We need one base plate this year for a twelve-station stamping die. It carries the lower tools and guides the upper half. Measure from the centre of its top face; +x is the coil side.

- Parallels, 680 long, support it at x ±615, −62 and 135 (40 wide) and ±304 (50 wide).
- Die plates cover x ±607, y ±228. Their shaped slug passages, 2 mm a side over slug size, round ones and lifter holes run on down through it. Lifter springs are changed from below.
- Cutting puts 645 kN between x 329 and 595.
- Bushings, 62 outside with 35 mm seats, stand at (±588, −290), (−588, 290) and (591, 290). In the shut die the 46 mm washers on the guide posts' ends stand 2 mm out below them.
- Bent arms hang 10 mm below the top face at y −66 and leave toward −x, tipping down. Between x −321 and −239 they swing in from y −20.
- Air at 6 bar enters the rear edge and leaves upward at (−512, −32).
- A crane lifts it.

Bending sets the thickness. Over the 266 mm between parallels, 645,000 × 266 / 8 = 21.4 kN m. In the full 680 × 50 section that is 76 N/mm². I estimate 106 at the slug openings, still to be tested. S235 carries this.

The plate is stress relieved before milling, because the arms' channel takes metal from one face only and could let it bow. The channel is 22 mm deep, which leaves about 12 mm under the arms. Over the last 75 mm its floor falls almost to the underside, so the tipping arm doesn't catch.

Each bushing seat is 62 mm wide and 35 deep, with a 50 mm hole below for the washer on the post's end. Shaped slug passages are 3.5 mm a side over size, wider than those above, so no ledge stops their slugs. Lifter holes end in M22 × 1.5 threads below, for plugs that hold the springs.

An 8 mm gallery, gun drilled from the rear edge, meets a 6 mm riser. Solid, the plate would weigh 339 kg, so its long edges have four M20 threads for hoist rings.

CAD program (CadQuery, mm):

```python
"""Lower shoe. The origin is the centre of its underside, 50 mm below the brief's datum; z points up."""

import math
import cadquery as cq

SHOE_L, SHOE_W, SHOE_T, CORNER = 1270, 680, 50, 6
POST_D = 38
POST_X, POST_Y = 588, 290
POST_OFFSET = 3  # one post stands off, so that the halves can't be put together reversed
POSTS = [(-POST_X, -POST_Y), (POST_X, -POST_Y), (-POST_X, POST_Y), (POST_X + POST_OFFSET, POST_Y)]
BALL_D = 5
BUSHING_D = 62
BUSHING_SEAT = 35
BUSHING_BORE = POST_D + 2 * BALL_D
CAGE_WAY = BUSHING_BORE + 2  # through the shoe, under each bushing; the washer on the post's end comes down into it
PRESS_FIT = 0.02
STOPS = [(x, y) for y in (-285, 285) for x in (-356, 356)]
SHOE_TAPS = {4: 8, 5: 12, 8: 24, 10: 24, 12: 24}  # depth of each size of thread in the lower shoe
LOWER_HOIST_X = 354
HOIST_DEPTH = 32
NAME_PLATE_AT = (37, -296)
NAME_PLATE_SCREWS = [(x, y) for x in (-32, 32) for y in (-21, 21)]
PARALLEL_W = 40
END_PARALLELS = [side * (SHOE_L - PARALLEL_W) / 2 for side in (-1, 1)]
MIDDLE_PARALLELS = [-62, 135]
CLAMP_X = 304
END_SCREW_Y, MIDDLE_SCREW_Y = (-215, -130, 130, 215), (-302, 302)
CLAMP_SCREW_Y, CLAMP_DOWEL_Y = (-323, -250, 250, 323), (-298, 298)
STRIP_W = 305
PITCH = 108
FIRST_STATION = 545
EDGE_R = 1.5  # corners of a cutting outline that give no radius of their own


def station(n):
    return FIRST_STATION - (n - 1) * PITCH


def at(n, points):
    """Points of station n, from the die's centre lines."""
    return [(station(n) + x, *rest) for x, *rest in points]


REAR_PILOT, CENTRE_PILOT, SCRAP_PILOT, FRONT_PILOT = (-6, 138), (38, 42), (43, -98), (68, -139)
PIERCES = {  # diameter: places
    12: at(1, [CENTRE_PILOT, SCRAP_PILOT]) + at(2, [(74, -113)]),
    10: at(1, [REAR_PILOT]),
    8: at(2, [FRONT_PILOT, (112, -99)]),
    5: at(2, [(19, -11), (29, -41), (87, -80)]),
    4: at(2, [(116, -118)]),
}
OBLONG_AT = at(2, [(67, 100)])[0]
OBLONG_L = 12
PILOT_ROWS = [  # diameter, place, stations, the two shedders beside it
    (10, REAR_PILOT, range(2, 11), [(12, 6), (4, -14)]),
    (12, CENTRE_PILOT, range(2, 12), [(-10, 9), (10, -9)]),
    (12, SCRAP_PILOT, (2, 3), [(-13, -5), (13, 5)]),
    (8, FRONT_PILOT, (3, 4, 5, 6, 7, 8, 10), [(-7.5, -10), (7.5, -10)]),
]
PILOTS = {d: [at(n, [p])[0] for size, p, ns, _ in PILOT_ROWS if size == d for n in ns] for d in (8, 10, 12)}
TRIMS = {  # station, outline (x, y, radius), anticlockwise
    "arch": (2, [(0, 6), (2, -2), (32, 13, 8), (48, 7, 14), (58, -8), (64, -5), (57, 9, 30), (38, 26, 22)]),
    "window": (3, [(10, 141, 8), (10, 110, 30), (28, 68, 14), (57, 56, 20), (79, 16), (85, 19), (72, 50, 30), (65, 82, 5),
                   (36, 82), (36, 91), (25, 91), (21, 120, 4), (50, 123), (50, 141)]),
    "vee": (3, [(2, 4), (7.5, -45), (19, -47), (19, -35, 4), (39, -23), (36, -18), (16, -29, 3), (7, 4)]),
    "slit": (3, [(12.5, -57), (16, -84), (21, -84), (21, -57)]),  # it leaves the star a bite of 2 on each side
    "scallop": (3, [(37, -142), (55, -142), (58, -126, 10), (78, -126, 10), (81, -142), (128, -142), (146, -126), (143, -122), (124, -137, 4),
                    (116, -137, 6), (101, -113, 3), (82, -122, 6), (56, -117, 12), (37, -131, 6)]),
    "star": (4, [(8, -38), (19, -124), (36, -112, 5), (46, -119, 4), (44, -128), (60, -122), (78, -123), (75, -113), (68, -110), (69, -103),
                 (98, -96), (98, -91), (78, -90, 10), (56, -61, 3), (28, -77, 3), (23, -71, 4), (23, -61, 3), (55, -43), (52, -37), (25, -52, 5),
                 (16, -38)]),
    "ear": (4, [(19, 99), (27, 78), (38, 78), (38, 94, 3), (56, 98), (55, 104)]),
    "back": (5, [(44, 141), (44, 124.5), (54, 124.5, 3), (57, 119, 3), (86, 119, 9), (100, 24, 5), (123, 26, 9), (103, 108, 40), (86, 141, 12)]),
    "arm": (5, [(54, -1), (72, -32, 40), (87, -71), (94, -70), (90, -23, 3), (76, -25, 5), (59, 2)]),
    "rib": (11, [(72, 20), (76.5, -29), (88.5, -27), (84, 22)]),
    "link": (12, [(99, 31), (107, 2), (118, 5), (112, 34)]),
    "web": (12, [(119, -159), (131, -159), (131, -121), (126, -121), (119, -134)]),
    "carrier": (12, [(61, 135), (73, 135), (73, 162), (61, 162)]),
}
BENDS = {  # station, middle of the bend line, way the flange points, degrees down, thickness and width of the steel
    "tip": (7, (24.5, 1.5), 117, 90, 10, 35),
    "eye": (8, (37.5, -34.5), 210, 90, 16, 22),
    "finger": (8, (49.5, -55.3), 210, -90, 20, 20),
    "toe": (8, (94, -107.5), 180, 90, 25, 27),
    "ear": (9, (52, 86), 180, 90, 14, 22),
    "arm": (9, (71, -68), 90, 90, 20, 28),
    "hook": (10, (38, 111), 180, 90, 16, 28),
}
SHOE_RELIEF = 3.5
ROUND_RELIEF = 1


def rows(xs, y):
    return [(x, side * y) for x in xs for side in (-1, 1)]


AIR_AT, GALLERY_D, AIR_RISER_D = (-512, -32), 8, 6
AIR_SEAL_SEAT = (12, 1.5)
GALLERY_L = SHOE_W / 2 - AIR_AT[1] + GALLERY_D
PAD_STATION = BENDS["finger"][0]
PAD_BOLTS = [(54, -16), (107, -104)]
PAD_BOLT_WAY = 20  # through the shoe
ARM_CHANNEL_Y, ARM_CHANNEL_DEPTH, ARM_CHANNEL_R = (-92, -42), 22, 8  # the bent arm hangs into it
ARM_RAMP_X, ARM_RAMP_LIP = -560, 2  # from here its floor falls to the shoe's end, so that the cut-off part can tip as it is blown out
ARM_ROOT_Y = -69
ARM_REACH_SHOE = -20
ARM_TIP_X, ARM_ROOT_X, ARM_END_X = -2, 48, 80  # x limits of the room that the arm needs as it swings down, from the datum of its station
CHUTE_Y = (-27, 62)
CHUTE_SCREW_X = {50: -575, 30: -605}
STAND_SCREWS = [(-586, 194), (-566, 211)]
SOCKET_AT = (-386, 247)
BRACKET_SCREWS = [(17, -9), (17, 9)]
CLIP_AT = (-536, 238)
FRONT_ROW, REAR_ROW = -212, 212
EXIT_SCREW_X, EXIT_DOWEL_X = (-480, -380, -280), (-450, -250)
DIE_PLATES = {  # M10 screws, 10 mm dowels; no counterbore lies where the cut-off part comes down
    "entry": (rows((160, 290, 430, 570), REAR_ROW), [(185, FRONT_ROW), (595, REAR_ROW)]),
    "middle": (rows((-190, -110, 15, 90), REAR_ROW), [(115, FRONT_ROW), (-212, REAR_ROW)]),
    "exit front": ([*[(x, FRONT_ROW) for x in EXIT_SCREW_X], (-430, -108), (-300, -108)], [(x, FRONT_ROW) for x in EXIT_DOWEL_X]),
    "exit rear": ([*[(x, REAR_ROW) for x in EXIT_SCREW_X], (-558, 105), (-390, -20)], [(x, REAR_ROW) for x in EXIT_DOWEL_X]),
}
LIFTER_D = 16
LIFTER_Y = (STRIP_W + LIFTER_D) / 2 + 0.5
LIFTERS = ([(x, -LIFTER_Y) for x in (-384, -319, -171, -63, 46, 208, 311, 367, 449, 521, 556, 587)]
           + [(x, LIFTER_Y) for x in (-458, -377, -266, -144, -63, 80, 180, 281, 349, 424, 483, 524, 585)])
PLUG_D = 22
PLUG_PITCH = 1.5
PLUG_L = 12
PLUG_TAP = PLUG_L + 4
SHELF_X = (609, 735)
RISER_SCREW_Y = (-95, 0, 95)
RISER_T = SHOE_L / 2 - SHELF_X[0]
RISER_X = SHELF_X[0] + RISER_T / 2
CLIP_HX = 13  # from the bundle's axis to the screw
AIR_D = 13.16
PORT_TAP, PORT_CORE, PORT_DEPTH = 13, 11.8, 17  # the air fitting's G1/4 port in the rear edge, ISO 1179
METRIC = {4: (0.7, 4.5, 7, 3, 8), 5: (0.8, 5.5, 8.5, 4, 10), 6: (1, 6.6, 10, 5, 11), 8: (1.25, 9, 13, 6, 15),
          10: (1.5, 11, 16, 8, 18), 12: (1.75, 13.5, 18, 10, 20), 20: (2.5, 22, 30, 17, 33)}
SINK = 2  # heads lie so far under the face


def flat(lists):
    return [item for items in lists for item in items]


SLUGS = [at(n, o) for name, (n, o) in TRIMS.items() if name != "carrier"]  # the chopped carrier falls off the end
HEADED = {d: PIERCES[d] + PILOTS.get(d, []) for d in PIERCES}  # round punches and pilots
ROUND_PASSAGES = {d + 2 * ROUND_RELIEF: HEADED[d] + [OBLONG_AT] * (d == OBLONG_L) for d in PIERCES}
DIE_PLATE_SCREWS, DIE_PLATE_DOWELS = (flat(plate[k] for plate in DIE_PLATES.values()) for k in (0, 1))
PARALLEL_SCREWS = [(x, y) for x in MIDDLE_PARALLELS for y in MIDDLE_SCREW_Y] + [(x, y) for x in (-CLAMP_X, CLAMP_X) for y in CLAMP_SCREW_Y]
PARALLEL_DOWELS = [(x, y) for x in (-CLAMP_X, CLAMP_X) for y in CLAMP_DOWEL_Y]
END_SCREWS = [(x, y) for x in END_PARALLELS for y in END_SCREW_Y]
CHUTE_SCREWS = {length: [(x, y) for y in CHUTE_Y] for length, x in CHUTE_SCREW_X.items()}
RISER_SCREWS = [(RISER_X, y) for y in RISER_SCREW_Y]
NAME_PLATE_TAPS = [(NAME_PLATE_AT[0] + x, NAME_PLATE_AT[1] + y) for x, y in NAME_PLATE_SCREWS]
SOCKET_SCREWS = [(SOCKET_AT[0] + x, SOCKET_AT[1] + y) for x, y in BRACKET_SCREWS]
CLIP_SCREW = (CLIP_AT[0], CLIP_AT[1] + CLIP_HX)


def profile(corners, radius=0, grow=0):
    """The outline through corners (x, y) or (x, y, radius), widened by grow a side."""
    points = [cq.Vector(c[0], c[1], 0) for c in corners]
    radii = [(*c, radius)[2] for c in corners]
    face = cq.Face.makeFromWires(cq.Wire.makePolygon(points, close=True))
    for r in sorted(set(radii) - {0}):
        vertices = face.Vertices()
        face = face.fillet2D(r, [min(vertices, key=lambda v: (v.Center() - p).Length) for p, own in zip(points, radii) if own == r])
    wire = face.outerWire()
    return wire.offset2D(grow)[0] if grow else wire


def windows(body, outlines, grow, z0, z1, radius=EDGE_R):
    for o in outlines:
        wire = profile(o, radius, grow).moved(cq.Location(cq.Vector(0, 0, z0)))
        body = body.cut(cq.Workplane("XY", origin=(0, 0, z0)).add(wire).toPending().extrude(z1 - z0))
    return body


def bores(body, places, d, z0, z1):
    top = cq.Workplane("XY", origin=(0, 0, max(z0, z1)))
    return body.copyWorkplane(top).pushPoints(places).hole(d, abs(z1 - z0))


def taps(body, places, m, z0, z1):
    """Blind threads from the face z0 to z1; the core drill goes three pitches further."""
    pitch = METRIC[m][0]
    body = bores(body, places, m, z0, z1)
    return bores(body, places, m - pitch, z1, z1 + math.copysign(3 * pitch, z1 - z0))


def counterbores(body, places, m, head_face, far_face):
    body = bores(body, places, METRIC[m][1], head_face, far_face)
    return bores(body, places, METRIC[m][4], head_face, head_face + math.copysign(m + SINK, far_face - head_face))


def long_side(side):
    """Workplane on the front (-1) or rear (1) face, at half the shoe's thickness."""
    return cq.Workplane(cq.Plane(origin=(0, side * SHOE_W / 2, SHOE_T / 2), xDir=(1, 0, 0), normal=(0, side, 0)))


def handling_holes(body, xs, m, depth):
    pitch = METRIC[m][0]
    places = [(x, 0) for x in xs]
    for side in (-1, 1):
        body = body.copyWorkplane(long_side(side)).pushPoints(places).hole(m, depth)
        body = body.pushPoints(places).hole(m - pitch, depth + 3 * pitch)
    return body


def arm_room(reach, end=ARM_END_X):
    """The channel that the bent arm runs out in, and the room in which it swings down."""
    (y0, y1), n = ARM_CHANNEL_Y, BENDS["arm"][0]
    swing = [(ARM_ROOT_X, y0), (ARM_ROOT_X, ARM_ROOT_Y), (end, ARM_ROOT_Y), (end, reach), (ARM_TIP_X, reach), (ARM_TIP_X, y1)]
    return [(-SHOE_L, y0), *at(n, swing), (-SHOE_L, y1)]


def arm_ramp():
    """What the ramp takes from the channel's floor, in x and z."""
    floor = SHOE_T - ARM_CHANNEL_DEPTH
    return [(-SHOE_L / 2, ARM_RAMP_LIP), (ARM_RAMP_X, floor), (-SHOE_L / 2, floor)]


def slug_passages(body, relief, thickness):
    body = windows(body, SLUGS, relief, 0, thickness)
    for d, places in ROUND_PASSAGES.items():
        body = bores(body, places, d, 0, thickness)
    return body


def air_riser(body, z0, top):
    body = bores(body, [AIR_AT], AIR_RISER_D, z0, top)
    return bores(body, [AIR_AT], AIR_SEAL_SEAT[0], top - AIR_SEAL_SEAT[1], top)


shoe = cq.Workplane("XY").box(SHOE_L, SHOE_W, SHOE_T, centered=(True, True, False)).edges("|Z").chamfer(CORNER)
shoe = handling_holes(shoe, (-LOWER_HOIST_X, LOWER_HOIST_X), 20, HOIST_DEPTH)
shoe = bores(shoe, POSTS, BUSHING_D, SHOE_T - BUSHING_SEAT, SHOE_T)
shoe = bores(shoe, POSTS, CAGE_WAY, 0, SHOE_T)
shoe = windows(shoe, [arm_room(ARM_REACH_SHOE)], 0, SHOE_T - ARM_CHANNEL_DEPTH, SHOE_T, ARM_CHANNEL_R)
shoe = shoe.cut(
    cq.Workplane("XZ", origin=(0, ARM_CHANNEL_Y[1], 0)).polyline(arm_ramp()).close().extrude(ARM_CHANNEL_Y[1] - ARM_CHANNEL_Y[0])
)
shoe = counterbores(shoe, PARALLEL_SCREWS, 12, SHOE_T, 0)
shoe = counterbores(shoe, STOPS, 12, 0, SHOE_T)
shoe = counterbores(shoe, STAND_SCREWS, 8, 0, SHOE_T)
shoe = taps(shoe, END_SCREWS, 12, 0, SHOE_TAPS[12])
shoe = taps(shoe, DIE_PLATE_SCREWS + RISER_SCREWS, 10, SHOE_T, SHOE_T - SHOE_TAPS[10])
shoe = taps(shoe, flat(CHUTE_SCREWS.values()), 8, SHOE_T, SHOE_T - SHOE_TAPS[8])
shoe = taps(shoe, NAME_PLATE_TAPS, 4, SHOE_T, SHOE_T - SHOE_TAPS[4])
shoe = taps(shoe, [*SOCKET_SCREWS, CLIP_SCREW], 5, SHOE_T, SHOE_T - SHOE_TAPS[5])
shoe = bores(shoe, DIE_PLATE_DOWELS + PARALLEL_DOWELS, 10 - PRESS_FIT, 0, SHOE_T)
shoe = bores(shoe, at(PAD_STATION, PAD_BOLTS), PAD_BOLT_WAY, 0, SHOE_T)
shoe = bores(shoe, LIFTERS, PLUG_D - PLUG_PITCH, 0, SHOE_T)
shoe = bores(shoe, LIFTERS, PLUG_D, 0, PLUG_TAP)
shoe = slug_passages(shoe, SHOE_RELIEF, SHOE_T)
for d, depth in ((AIR_D, PORT_TAP), (PORT_CORE, PORT_DEPTH), (GALLERY_D, GALLERY_L)):
    shoe = shoe.copyWorkplane(long_side(1)).pushPoints([(AIR_AT[0], 0)]).hole(d, depth)
shoe = air_riser(shoe, SHOE_T / 2, SHOE_T)

result = shoe
```
